Under a moving syringe hangs a sprung foot that leads the needle on to a vial or a hot chromatograph inlet. You are designing its body.

From the needle line (x right, y back) it carries:
- a steel needle guide, pressed in by its body of 5.03 mm, on the line itself
- two 4 mm sliding rods, upright, at (±14, 8)
- a spring rod with an M3 stud 5.5 mm long, at (0, 8)

The spring pushes down with 3 to 6.4 N and the guide's tip takes the reaction. The rods slide in holes of 4.1 mm, so they must stay parallel. The foot drops through an opening that ends 23 mm to the left of the needle and 20 mm behind it. The guide's tip touches the hot inlet; the body comes within 5 mm of it. Make 200 a year.

Heat from the inlet rules out plastic, and the foot should be light on its spring, so the body is milled from 6061, 5.5 mm thick. That is the length of the M3 stud and gives the pressed parts a fair grip.

The shape is a T. A bar 36 x 8 mm carries the three rods, and a nose 10 mm wide reaches forward to the needle guide with 2.5 mm of wall round it. Its left end is 5 mm inside the opening and its back edge 8 mm.

The outer rods are pressed into holes 0.03 mm undersize, reamed in the same piece as the guide's, so they stand parallel to the needle. The spring acts 8 mm behind the tip: 6.4 × 8 = 51 N·mm, which the rods carry. Corners are rounded by 2 to 4 mm.

CAD program (CadQuery, mm):

```python
"""Guide foot."""

import cadquery as cq

LEAD_IN = 0.3
PRESS = 0.03
FOOT_T = 5.5
FOOT_ROD_X = 14
FOOT_ROD_Y = 8

GUIDE_D, FOOT_BAR_W, FOOT_NOSE_W = 5, 8, 10
ROD_D = 4 - PRESS  # reamed undersize, for a pressed rod

x, y0, y1, w = FOOT_ROD_X + FOOT_BAR_W / 2, FOOT_ROD_Y - FOOT_BAR_W / 2, FOOT_ROD_Y + FOOT_BAR_W / 2, FOOT_NOSE_W / 2

# bar with a nose
foot = (
    cq.Workplane("XY")
    .polyline([(-x, y0), (-w, y0), (-w, -w), (w, -w), (w, y0), (x, y0), (x, y1), (-x, y1)])
    .close()
    .extrude(FOOT_T)
)
foot = (
    foot.edges("|Z")
    .edges(cq.selectors.BoxSelector((-w - 1, y0 - 1, -1), (w + 1, y0 + 1, FOOT_T + 1)))
    .fillet(3.5)
)
foot = foot.edges("|Z and <Y").fillet(4)
foot = foot.edges("|Z and (<X or >X)").fillet(2)

# guide
foot = (
    foot.faces(">Z").workplane(origin=(0, 0, FOOT_T))
    .cskHole(GUIDE_D, GUIDE_D + 2 * LEAD_IN, 90)
)

# rods
foot = (
    foot.faces(">Z").workplane(origin=(0, 0, FOOT_T))
    .pushPoints([(-FOOT_ROD_X, FOOT_ROD_Y), (FOOT_ROD_X, FOOT_ROD_Y)])
    .cskHole(ROD_D, ROD_D + 2 * LEAD_IN, 90)
)

# spring rod, tapped M3
foot = (
    foot.faces(">Z").workplane(origin=(0, 0, FOOT_T))
    .pushPoints([(0, FOOT_ROD_Y)])
    .hole(3)
)

result = foot
```
